Inside each leg of a toy robot, a link keeps the foot level while the leg swings 8° each way. It joins two 3 mm steel pins, 95 mm apart. At the lower pin it stands between two faces 3 mm apart, in a mast that ends 5.6 mm above the pin. At the upper pin the thigh leaves 11.8 mm on the inner side of the leg's middle plane and 13.3 mm on the outer, and the link must stay within 2 mm of that plane. Lower down it passes through an opening in the thigh 10 mm wide, whose front edge comes within 2.7 mm of the pins' line at full swing. The worst load is 30 N upward under the toe, 55 mm from the ankle. With the link only 10.8 mm from the ankle at full swing, that presses it with about 155 N. Loose pins would let the foot droop. 200,000 are needed a year.

A long, thin piece in compression fails by buckling, so the section comes first. An H with two flanges 1.4 by 8 mm and a web 1.5 mm thick has about the same stiffness both ways, some 116 mm⁴. In acetal it buckles at π² × 3,000 × 116 / 95² = 380 N, more than twice the load. The H lies 0.8 mm to the heel's side of the pins' line, which adds a little bending. That leaves 2.2 mm in front of the line, 0.5 mm clear of the thigh. Fitted back to front, the link would have 3.8 mm there and strike it. Nothing in its shape prevents that, so the edge that runs flush with both eyes must face the heel, and each leg is swung both ways once it hangs on its pins: a reversed link stops it about upright.

Acetal also runs on steel without bushes, and moulding gives both eyes in one shot. The bores are 3.1 mm, for 0.1 mm of play.

The lower eye is 2.6 mm thick for the 3 mm gap. The flanges start 7 mm above its pin, clear of the mast. Pressure there is 155 / (3 × 2.6) = 20 MPa. At the top, a sleeve 23 mm long fills most of the thigh's width, so the link can drift only 0.3 mm inward and 1.8 mm outward. The lower eye has 0.2 mm of play each way, so at the thigh's opening, a third of the way up, the drift is at most 0.2 + 1.6 / 3 = 0.7 mm, and the 8 mm flanges have 1 mm on each side. Its bore widens toward both ends, so the core pins draw out.

CAD program (FreeCAD, mm):

```python
"""Parallel link. The lower pin is at the origin; y runs up to the upper pin, x toward the heel, z across the leg from its middle plane."""

import math
import FreeCAD as App
import Part
from FreeCAD import Vector

Z = Vector(0, 0, 1)
HIP_Z = 133
ANKLE_Z = 38


def prism(u0, u1, v0, v1, h0, h1, draft):
    """A rectangle in x and y, drawn from h0 to h1 along z, and growing by its draft as it goes."""
    by = abs(h1 - h0) * math.tan(math.radians(draft))
    (low, a), (high, b) = sorted([(h0, 0), (h1, by)])
    wedge = Part.makeWedge(u0 - a, low, -v1 - a, -v1 - b, u0 - b,
                           u1 + a, high, -v0 + a, -v0 + b, u1 + b)
    return wedge.rotated(Vector(0, 0, 0), Vector(1, 0, 0), 90)


ROD_D = 3
LINK_PLAY, SLEEVE_D, SLEEVE_HALF = 0.1, 6.2, 11.5

long, bore = HIP_Z - ANKLE_Z, (ROD_D + LINK_PLAY) / 2

eye_y = math.sqrt(3.8**2 - 2.2**2)  # where the straight side meets the eyes
outline = Part.Wire([
    Part.Arc(Vector(-2.2, eye_y, -1.3), Vector(0, -3.8, -1.3), Vector(3.8, 0, -1.3)).toShape(),
    Part.LineSegment(Vector(3.8, 0, -1.3), Vector(3.8, long, -1.3)).toShape(),
    Part.Arc(Vector(3.8, long, -1.3), Vector(0, long + 3.8, -1.3), Vector(-2.2, long - eye_y, -1.3)).toShape(),
    Part.LineSegment(Vector(-2.2, long - eye_y, -1.3), Vector(-2.2, eye_y, -1.3)).toShape(),
])
link = Part.Face(outline).extrude(Z * 2.6)

# flanges, and the sleeve that centres it in the thigh
sleeve_root = SLEEVE_D / 2 + (SLEEVE_HALF - 1) * math.tan(math.radians(0.6))
added = []
for side in (1, -1):
    added += [prism(x, x + 1.4, 7, long - 3.6, 4 * side, side, 0.6) for x in (-2.1, 2.3)]
    added.append(Part.makeCone(sleeve_root, SLEEVE_D / 2, SLEEVE_HALF - 1, Vector(0, long, side), Z * side))
link = link.multiFuse(added)

# the web is thinner than the eyes
for side in (1, -1):
    link = link.cut(prism(-0.7, 2.3, 9, long - 6, 4 * side, 0.75 * side, -0.6))

link = link.cut(Part.makeCylinder(bore, 4, Vector(0, 0, -2)))
profile = [
    (0, -SLEEVE_HALF), (bore + 0.7, -SLEEVE_HALF), (bore + 0.1, -SLEEVE_HALF + 1.5), (bore, 0),
    (bore + 0.1, SLEEVE_HALF - 1.5), (bore + 0.7, SLEEVE_HALF), (0, SLEEVE_HALF), (0, -SLEEVE_HALF),
]
upper_bore = Part.Face(Part.makePolygon([Vector(r, long, h) for r, h in profile]))
link = link.cut(upper_bore.revolve(Vector(0, long, 0), Z, 360))

result = link.removeSplitter()
Part.show(result)
```
